A cabinet door shuts against foam tape, 9 mm wide and 4 mm thick, and this part backs the tape along the top of the opening and again along the bottom. The frame behind the door is 660.5 mm high between two steel rails and 572.5 mm wide between posts, less an upright strike 25 mm wide and 3 mm thick at each side; the tape lies 3.5 to 12.5 mm above the lower rail and 20 to 29 mm below the upper one, on a plane 22 mm behind the door's face. A knee against the shut door may press on it with 200 N, 21.5 mm from the upper rail; chlorine dust gets there, and 240 are needed a year for two such doors per machine.

The upper tape asks for the most width: its far edge is 29 mm from the rail. A 30 mm flat bar covers that, and the same bar also serves at the bottom, so one part does for both places.

It is sawn from S235, welded to the rail along its long edge, and painted. At 522.5 mm it fills the space between the two strikes, and at 3 mm it is as thick as they are. The tape thus runs round the corners on one level, with no gap to bridge.

The knee's 200 N on a lever of 21.5 mm gives 4300 N mm. Even if only 30 mm of the bar's length carried that, the stress would be 4300 / 45 = 96 MPa.

The model, in FreeCAD:

```python
"""Short stop bar."""

import FreeCAD as App
import Part
from FreeCAD import Vector

SKIN = 1.5
POST = 70
CORNER = SKIN + POST
MIDDLE_X = 679
SHORT_RAIL = MIDDLE_X - POST / 2 - CORNER
STRIKE_W = 25
STRIKE_T = 3
STOP_BAR_W = 30

w = SHORT_RAIL - 2 * STRIKE_W
h = STOP_BAR_W
t = STRIKE_T

result = Part.makeBox(w, h, t, Vector(-w / 2, -h / 2, 0))
Part.show(result)
```
